We need the seal between a welding robot's cast base and the sheet-steel connector box on its rear. It must keep out grinding dust and spray, and survive the box being taken off for service.

All positions are from the centre of a recess in the base. The recess is 196 mm wide, 136 high and 2 deep, with 8.5 mm corners. Inside it is the cable opening, 164 by 114 mm, its centre 1 mm lower. The box is screwed down until its side flanges touch the base outside the recess. Over the recess those flanges bear from 92 mm outwards on each side. Above and below, the box has only 2 mm sheet edges, 60 to 62 mm from the centre. The screws stand outside the recess. Quantity: 1,000 a year.

The box comes down metal to metal, so the recess depth sets the squeeze and the fitter cannot overtighten the seal. I choose soft closed-cell foam, 3 mm thick. In the 2 mm recess it is compressed by a third, which lets it follow both the flat flanges and the narrow sheet edges.

The outline is 195 by 135 mm with 8 mm corners. That leaves 0.5 mm all round, so the frame drops in without buckling.

The window is 166 by 114 mm. The side strips are 14.5 mm wide and the upper and lower ones 10.5 mm. The upper and lower strips run from 57 to 67.5 mm, so the sheet edge at 60 to 62 mm lands fully on foam. At the bottom the foam overhangs the opening by 1 mm, which does no harm.

A frame of constant thickness with no screw holes is die cut from sheet in one stroke.

The part in CadQuery (millimetres):

```python
"""Box gasket, drawn flat with +Y up. The centre of the recess is at (0, 72), not at the origin."""

import cadquery as cq


def panel(wide, high, centre, r):
    return cq.Sketch().push([centre]).rect(wide, high).reset().vertices().fillet(r).reset()


BOX_GASKET = panel(195, 135, (0, 72), 8)
BOX_GASKET_WINDOW = panel(166, 114, (0, 72), 8)
BOX_FOAM = 3

piece = cq.Workplane("XY").placeSketch(BOX_GASKET).extrude(BOX_FOAM)
window = cq.Workplane("XY").placeSketch(BOX_GASKET_WINDOW).extrude(BOX_FOAM)

result = piece.cut(window)
```
